- Closes the free end of a linear module, carries the ball screw's free bearing and backs the end buffer.
- Datum: x from the module's middle, z up from its underside, y inward from a plane 15 mm outside the body's end face.
- Body end: M4 threads at x ±34, z 8 and 30. Two 4 mm pins, one round and one relieved, stand out 5 mm at x ±34, z 19. The slot in its top is 40 wide. Outside, the body is 82 wide up to z 37 and 57 to 58 wide from there to z 64, with a groove 2.2 wide and 2.5 deep along each side at z 60.5.
- Screw axis at z 42. Its 6000 bearing (26 × 8) lies at y 17 to 25 and is fixed to the journal, which ends at y 14. It must be able to slide.
- A 28 mm buffer stack stands on the block from y 27 and can push outward with 2,150 N.
- A sealing strip lies at z 64; its clamp has M3 screws at x ±15, y 20.
- Dusty indoor air. 600 a year.

The block must put a bearing on the screw's axis from inside the body, so a 15 mm plate carries a boss that reaches 16 mm inward. The boss is 39 mm wide and clears the 40 mm slot by 0.5 mm a side.

I mill it from 6061-T6: bearing bore and pin holes face the same way, so one setting keeps them true to each other. It is painted outside.

The 26 mm bore runs from y 12 to 27. That leaves 2 mm of sliding either way: outward until the journal meets the floor, inward until the bearing meets the buffer stack. In front of it, a 28.2 mm seat 4 mm deep centres the buffer stack. The ledge under the stack has about 60 mm² after its chamfer, so 2,150 N presses it with 36 MPa.

It acts above the four M4 screws, so the upper two take about 1,400 N each. The boss rises to z 64, so the strip is clamped directly on it.

The part in FreeCAD (millimetres):

```python
"""End block."""

import FreeCAD as App
import Part
from FreeCAD import Vector

PITCH = {2: 0.4, 3: 0.5, 4: 0.7, 5: 0.8, 6: 1}
CLEAR = {2: 2.4, 3: 3.4, 4: 4.5, 5: 5.5, 6: 6.6}
CBORE = {3: 6, 4: 7.5, 5: 9.5, 6: 11}
DOWEL_IN = 7
DOWEL_SLIP = 4.02
LEAD_IN, SMALL_EDGE = 0.5, 0.3
CLAMP_THREAD = 5.7
UPPER_W = 57
BODY_H = 64
GROOVE_Z = 60.5
MOUNT_X = 34
END_SCREWS = [(x, z) for x in (-MOUNT_X, MOUNT_X) for z in (8, 30)]
END_DOWELS = [(x, 19) for x in (-MOUNT_X, MOUNT_X)]
END_GRIP = 8
BLOCK_T, BLOCK_W, BLOCK_Z, BLOCK_SHOULDER, CORNER = 15, 79, 0.5, 36.5, 1
DIMPLE_D, DIMPLE_X, DIMPLE_L = 4, 27.5, 5  # ends of the side grooves
AXIS_Z = 42
BOSS_W = 39
BOSS_R = 3
FREE_BOSS = 16
FREE_D = 26
FREE_FLOOR = 12
BUFFER_SEAT = 4
BUFFER_SEAT_D = 28.2
CLAMP_SCREW_X = 15
CLAMP_SCREW_Y = 5
UP = Vector(0, 0, 1)
BACK = Vector(0, 1, 0)
FRONT = Vector(0, -1, 0)


def about(width, middle=0):
    return middle - width / 2, middle + width / 2


def slab(xs, ys, zs):
    return Part.makeBox(xs[1] - xs[0], ys[1] - ys[0], zs[1] - zs[0], Vector(xs[0], ys[0], zs[0]))


def pad(xs, ys, zs, r):
    """A rounded rectangle across the module, extruded along it."""
    box = slab(xs, ys, zs)
    along = [e for e in box.Edges if e.BoundBox.XLength < 0.01 and e.BoundBox.ZLength < 0.01]
    return box.makeFillet(r, along)


def holes(body, points, face, d, depth, lead_in=0):
    """Holes into a face that looks along face."""
    for p in points:
        body = body.cut(Part.makeCylinder(d / 2, depth, Vector(*p), -face))
        if lead_in:
            body = body.cut(Part.makeCone(d / 2 + lead_in, d / 2, lead_in, Vector(*p), -face))
    return body


def drill_depth(size, depth):
    """Full-diameter depth of the tap drill under a blind thread."""
    return depth + 2 * PITCH[size]


def tapped(body, points, face, size, depth):
    body = holes(body, points, face, size, depth)
    return holes(body, points, face, size - PITCH[size], drill_depth(size, depth))


def counterbored(body, points, face, size, thickness, grip):
    body = holes(body, points, face, CBORE[size], thickness - grip)
    return holes(body, points, face, CLEAR[size], thickness)


def inner_boss(body, ys, clamp_y):
    """Reaches into the profile, houses the bearing and carries the strip clamp."""
    boss = pad(about(BOSS_W), ys, (AXIS_Z - BOSS_W / 2, BODY_H), BOSS_R)
    boss = boss.fuse(slab(about(BOSS_W), ys, (AXIS_Z, BODY_H))).removeSplitter()
    body = body.fuse(boss).removeSplitter()
    return tapped(body, [(x, clamp_y, BODY_H) for x in (-CLAMP_SCREW_X, CLAMP_SCREW_X)], UP, 3, CLAMP_THREAD)


top = BLOCK_T + FREE_BOSS
part = pad(about(BLOCK_W), (0, BLOCK_T), (BLOCK_Z, BLOCK_SHOULDER), CORNER)
part = part.fuse(pad(about(UPPER_W), (0, BLOCK_T), (BLOCK_Z, BODY_H), CORNER)).removeSplitter()
part = inner_boss(part, (BLOCK_T, top), BLOCK_T + CLAMP_SCREW_Y)
part = holes(part, [(0, top, AXIS_Z)], BACK, BUFFER_SEAT_D, BUFFER_SEAT)
part = holes(part, [(0, top - BUFFER_SEAT, AXIS_Z)], BACK, FREE_D, top - BUFFER_SEAT - FREE_FLOOR, SMALL_EDGE)  # seat of bearing 6000
part = counterbored(part, [(x, 0, z) for x, z in END_SCREWS], FRONT, 4, BLOCK_T, END_GRIP)
part = holes(part, [(x, BLOCK_T, z) for x, z in END_DOWELS], BACK, DOWEL_SLIP, DOWEL_IN, LEAD_IN)
part = holes(part, [(x, BLOCK_T, GROOVE_Z) for x in (-DIMPLE_X, DIMPLE_X)], BACK, DIMPLE_D, DIMPLE_L)

result = part.removeSplitter()
Part.show(result)
```
